Design the floor plate of a driverless pallet truck's steel chassis. Datum: x from the centreline, y back from the bumper's face.

- The drive wheel and gearbox turn through it, sweeping a radius of 125 mm about (0, 250).
- A welded box stands on it: walls at x ±160 to ±180 from y 98 to 510, and a front plate at y 88 to 98. A cross wall closes the rear at y 510.
- The bumper's inner faces are at y 5 and x ±405, with 40 mm corners. Its two props below take M8 screws from above at (±80, 40).
- Castors hang below at (±300, 200): plates 104 x 84, M10 on 80 x 60. Each carries up to 300 kg and trails 28 mm.
- A charging block hangs on M8 at (−353, 55) and (−137, 55). Its leads need a 62 mm grommet hole at (−220, 330) and an M6 clamp screw at (−207, 272).

Indoor use, 300 a year.

The castors set the thickness. One carries 2.9 kN and can trail to x 328, which is 148 mm outside the box wall, so the plate sees 436 N m. If only a strip as wide as the castor's plate works, 84 x 20² / 6 = 5,600 mm³ gives 78 MPa. I take 20 mm S355. It also gives the M10 screws nearly two diameters of thread, so no nuts are needed above.

The plate is laser cut flat. The wheel's opening is 290 mm, which leaves 20 mm round the sweep and a 15 mm land inside the box walls for their weld. The outline fills the bumper, with the same 40 mm corners. The prop screws are countersunk from above.

Threads are drilled and tapped after welding, so that weld distortion does not shift the castor and charging patterns.

CAD program (build123d, mm):

```python
"""Deck."""

from functools import cache
from build123d import *

HALF = 410
PLATE = 20                                  # chassis plate
CORNER = 45                                 # outer radius of the bumper's upright corners
BULKHEAD_Y = 510
BUMPER_T = 5
BUMPER_LUGS = [(-80, 40), (80, 40)]
CHARGE_HOLE = (-220, 330)
GROMMETS = {"plate": 62, "lead": 24, "wall": 30, "post": 20}       # diameters of the cable holes
CASTOR_X = 300
CASTOR_Y = 200
CASTOR_HOLES = [(x, y) for x in (-40, 40) for y in (-30, 30)]
DRIVE_Y = 250
CHARGE_X = -245
CHARGE_Y = 55
CHARGE_SCREWS = [(-108, 0), (108, 0)]
CHARGE_CLAMP_AT = (-207, 272)
CLEAR = {3: 3.4, 4: 4.5, 5: 5.5, 6: 6.6, 8: 9, 10: 11, 12: 13.5}
CUT = Mode.SUBTRACT
SIDES = (1, -1)


def both(points):
    """The points and their mirror images across the middle."""
    return [(s * p[0], *p[1:]) for s in SIDES for p in points]


def symmetric(points):
    """A closed outline from its right half."""
    return [*points, *((-p[0], *p[1:]) for p in reversed(points))]


def shifted(points, dx, dy):
    return [(x + dx, y + dy) for x, y in points]


def outline(points, mode=Mode.ADD):
    """A polygon; a third number rounds that corner."""
    with BuildSketch(mode=Mode.PRIVATE) as shape:
        Polygon(*[p[:2] for p in points], align=None)
        for p in points:
            if len(p) > 2 and p[2]:
                fillet(shape.vertices().sort_by_distance((p[0], p[1], 0))[0], p[2])
    add(shape.sketch, mode=mode)


def holes(points, d):
    with Locations(*points):
        Circle(d / 2, mode=CUT)


def spun(profile):
    """The solid that a half section (radius, z) gives about z."""
    with BuildPart(mode=Mode.PRIVATE) as body:
        with BuildSketch(Plane.XZ):
            outline(profile)
        revolve(axis=Axis.Z)
    return body.part


def sunk_tool(plane, points, profile):
    tool = spun(profile)
    with Locations(plane), Locations(*points):
        add(tool, mode=CUT)


def countersunk(plane, points, m, depth):
    """Through holes for ISO 10642 heads, 2.24 d across."""
    head, r = 1.12 * m, CLEAR[m] / 2
    sunk_tool(plane, points, [(0, 0), (head, 0), (r, r - head), (r, -depth), (0, -depth)])


def lying(z):
    return Plane.XY.offset(z)


@cache
def make_deck():
    half = HALF - BUMPER_T
    with BuildPart() as p:
        with BuildSketch():
            outline(symmetric([(half, BUMPER_T, CORNER - BUMPER_T), (half, BULKHEAD_Y)]))
            holes([(0, DRIVE_Y)], 290)
            holes([CHARGE_HOLE], GROMMETS["plate"])
            holes(both(shifted(CASTOR_HOLES, CASTOR_X, CASTOR_Y)), 10)
            holes(shifted(CHARGE_SCREWS, CHARGE_X, CHARGE_Y), 8)
            holes([CHARGE_CLAMP_AT], 6)
        extrude(amount=PLATE)
        countersunk(lying(PLATE), BUMPER_LUGS, 8, PLATE)
    return p.part


result = make_deck()
```
